Air outside this part squeezes acid out of it, 7 mm either way from rest, for 5 million cycles at up to 4 bar across its walls. The datum is the body's flange seat: a recess 82.8 mm wide with a step 78 mm wide and 2 mm deep. The chamber's rim clamps the flange 2.44 mm above the seat; its bore is 75 mm and its floor, the end stop, lies at 59.2 mm. A bush 52 mm across, with a 27 mm bore, stands inside up to 34 mm. A shaft with M12 x 1.5 ends 17 mm long, shoulder at 9 mm, pulls with 2.2 kN. In the outer face sit a flush M16 x 1 guide, 6.1 mm deep, a 7.5 x 1.5 mm O-ring under it, and a 6 mm rod that enters 18.5 mm. A stroke should move about 43 mL. No rubber may touch the liquid; 600 a year.

A 43 mL stroke over 14 mm needs about 3,070 mm², and the shaft takes up another 150. Folds 73 mm outside and 56 mm inside give 3,270 mm² at their mean diameter, and clear chamber and bush by 1 and 2 mm.

Acid and flexing point to PTFE, turned from billet. Blades cut 25 grooves from outside and inside in turn, 0.9 mm wide and 7.1 mm deep with round roots. The walls between are 0.8 mm, and each of the 24 bends by only 0.29 mm from rest to either end. Fatigue life still needs a test.

The flange is 2.5 mm thick, so the 2.44 mm gap nips it. Its tongue, 78.08 mm across, is tight in the step, and liquid pressure spreads it. The shaft screws into a 24 mm boss that reaches back from the 8 mm head; 3.8 mm of solid PTFE separates that thread from the dry socket for guide and rod. Outside a 40 mm pad the head slopes back 2 mm, so only the pad meets the floor.

CAD program (FreeCAD, mm):

```python
"""Bellows."""

import FreeCAD as App
import Part
from FreeCAD import Vector
import math

SHAFT_THREAD = (12, 1.5)
GUIDE_THREAD = (16, 1)
SEAL_GRIP = 0.08  # interference of the flange's tongue in the step, on the diameter
STEP_D = 78
PIN_D = 3
PIN_DEPTH = 3
FLANGE_D = 82.5
FLANGE_H = 2.5
SKIRT_ID = 75
SKIRT_H = 1.9
FOLD_OD, FOLD_ID, FOLDS, FOLD_WALL, FOLD_GAP, CREST_WALL, CREST_R = 73, 56, 12, 0.8, 0.9, 1.4, 1
HEAD_H, HEAD_RIM, PAD_D, HEAD_PINS, STROKE = 8, 6, 40, 50, 14
BOSS_D = 24
BOSS_Z = 9
BOSS_R = 5
SHAFT_TAP = 18
FOLD_PITCH = 2 * (FOLD_WALL + FOLD_GAP)
FOLD_DEPTH = (FOLD_OD - FOLD_ID) / 2 - CREST_WALL
HEAD_Z = FLANGE_H + FOLDS * FOLD_PITCH + FOLD_GAP
BELLOWS_L = HEAD_Z + HEAD_H
ROD_NOSE = (4.2, 1.5)
OVERTRAVEL = 2
GUIDE_LEAD = (8, 5)
GUIDE_TAP = 4.5
GUIDE_H = 6.1
GUIDE_GROOVE, SOCKET_D = 10, 7
GROOVE_W = 2
ROD_L = GUIDE_LEAD[1] + STROKE - OVERTRAVEL + ROD_NOSE[1]
SOCKET_STEPS = ((GUIDE_GROOVE, GUIDE_H + GROOVE_W + 0.1), (SOCKET_D, ROD_L + 0.5))
X = Vector(1, 0, 0)
Z = Vector(0, 0, 1)


def hole(at, way, d, depth, point=True):
    """A hole from its mouth inward, with a drill's point or a flat floor."""
    drill = Part.makeCylinder(d / 2, depth, at, way)
    if point:
        tip = d / 2 / math.tan(math.radians(59))
        drill = drill.fuse(Part.makeCone(d / 2, 0, tip, at + way * depth, way))
    return drill


def core(thread):
    """The tap drill."""
    return round(thread[0] - thread[1], 1)


def lead(thread):
    """The room under a tap's tip."""
    return round(1.6 * thread[1], 1)


def tapped(at, way, thread, depth):
    return [hole(at, way, core(thread), depth + lead(thread), point=False),
            hole(at, way, thread[0], depth, point=False)]


def on_circle(d, count, z):
    angles = [2 * math.pi * k / count for k in range(count)]
    return [Vector(d / 2 * math.cos(a), d / 2 * math.sin(a), z) for a in angles]


def rounded(corner, back, ahead, r):
    """A square corner's arc: its start, then its middle and end."""
    middle = corner + (back + ahead) * (r * (1 - math.sqrt(0.5)))
    return [corner + back * r, (middle, corner + ahead * r)]


def grooves(r, heights, into, along):
    """Round-rooted grooves in the order of travel, with rounded crests between them."""
    path = []
    side = along * (FOLD_GAP / 2)
    for k, z in enumerate(heights):
        mouth = Vector(r, 0, z)
        root = mouth + into * (FOLD_DEPTH - FOLD_GAP / 2)
        if k > 0:
            path += rounded(mouth - side, -along, into, CREST_R)
        path += [root - side, (mouth + into * FOLD_DEPTH, root + side)]
        if k < len(heights) - 1:
            path += rounded(mouth + side, into, along, CREST_R)
    return path


def profile(path):
    """A closed face from points, for lines, and (middle, end) pairs, for arcs."""
    edges = []
    start = path[0]
    for step in path[1:] + path[:1]:
        if isinstance(step, tuple):
            middle, end = step
            edges.append(Part.Arc(start, middle, end).toShape())
        else:
            end = step
            edges.append(Part.LineSegment(start, end).toShape())
        start = end
    return Part.Face(Part.Wire(edges))


inner, outer, skirt = FOLD_ID / 2, FOLD_OD / 2, (STEP_D + SEAL_GRIP) / 2

# Round-rooted grooves, from outside and inside in turn
heights = [FLANGE_H + (FOLD_GAP + k * FOLD_PITCH) / 2 for k in range(2 * FOLDS + 1)]
wall = [Vector(inner, 0, 0), Vector(SKIRT_ID / 2, 0, 0), Vector(SKIRT_ID / 2, 0, -SKIRT_H),
        Vector(skirt, 0, -SKIRT_H), Vector(skirt, 0, 0),
        Vector(FLANGE_D / 2, 0, 0), Vector(FLANGE_D / 2, 0, FLANGE_H)]
wall += grooves(outer, heights[::2], -X, Z)
wall += [Vector(outer, 0, HEAD_Z), Vector(outer, 0, HEAD_Z + HEAD_RIM), Vector(PAD_D / 2, 0, BELLOWS_L),
         Vector(0, 0, BELLOWS_L), Vector(0, 0, BOSS_Z), Vector(BOSS_D / 2, 0, BOSS_Z)]
wall += rounded(Vector(BOSS_D / 2, 0, HEAD_Z), -Z, X, BOSS_R)
wall += [Vector(inner, 0, HEAD_Z), Vector(inner, 0, HEAD_Z - FOLD_PITCH / 2)]
wall += grooves(inner, heights[1::2][::-1], X, -Z)
wall += [Vector(inner, 0, FLANGE_H + FOLD_PITCH / 2)]
bellows = profile(wall).revolve(Vector(0, 0, 0), Z, 360)

holes = tapped(Vector(0, 0, BOSS_Z), Z, SHAFT_THREAD, SHAFT_TAP)
# On the air side, a blind socket for the pilot's guide, ring and rod
holes += tapped(Vector(0, 0, BELLOWS_L), -Z, GUIDE_THREAD, GUIDE_TAP)
for d, depth in SOCKET_STEPS:
    holes.append(hole(Vector(0, 0, BELLOWS_L), -Z, d, depth, point=False))
for at in on_circle(HEAD_PINS, 2, BELLOWS_L):
    holes.append(hole(at, -Z, PIN_D, PIN_DEPTH))
for drill in holes:
    bellows = bellows.cut(drill)

result = bellows
Part.show(result)
```
